Two depth cameras look up and forward through the sloping white deck of a serving robot. Each needs a window.

- The camera works in infrared. Its two lenses and its projector are each 5 mm across, in a row at 11 mm pitch, and need a clear opening of at least 32 x 9 mm.
- The deck is a 3 mm ABS moulding. Its opening will be shaped to suit the window, with 0.1 mm play all round.
- From outside, the window should look like a dark slit, no more than 42 x 14 mm, flush with the deck.
- It is fitted from above, and a finger pressing on it must not push it through.
- Soup and cleaning cloths reach it, so the joint has to be tight.
- 4,000 a year.

Infrared has to pass while the eye sees a dark slit, so I choose tinted polycarbonate that transmits infrared. It is injection-moulded and polished; at 4,000 a year a small mould suits it.

The outline is a slot with round ends, 38 x 12 mm outside. The window is 1.5 mm thick, half of the deck. Its edge slopes inwards by 0.7 mm for each millimetre of depth, so the back measures 35.9 x 9.9 mm. That is still larger than the opening the camera needs.

The slope does three jobs. The window centres itself as it is laid in from above, it cannot be pushed through, and the adhesive gets a wide sloping face that seals against spills. The same slope releases the part from the mould. Both faces are flat and parallel, so the window does not bend the camera's view.

CAD program (build123d, mm):

```python
"""Sensor window."""

from build123d import *

WINDOW_L = 38
WINDOW_W = 12
WINDOW_T = 1.5
WINDOW_BEVEL = 0.7  # the window's edge closes in by this much a mm of depth; below its back the outline opens out again, for the deck's opening


def window_outline(z, play=0.0):
    grow = 2 * ((abs(z + WINDOW_T) - WINDOW_T) * WINDOW_BEVEL + play)
    return Pos(0, 0, z) * SlotOverall(WINDOW_L + grow, WINDOW_W + grow, mode=Mode.PRIVATE).face()


outlines = [window_outline(0), window_outline(-WINDOW_T)]
with BuildPart() as window:
    loft(outlines)

result = window.part
```
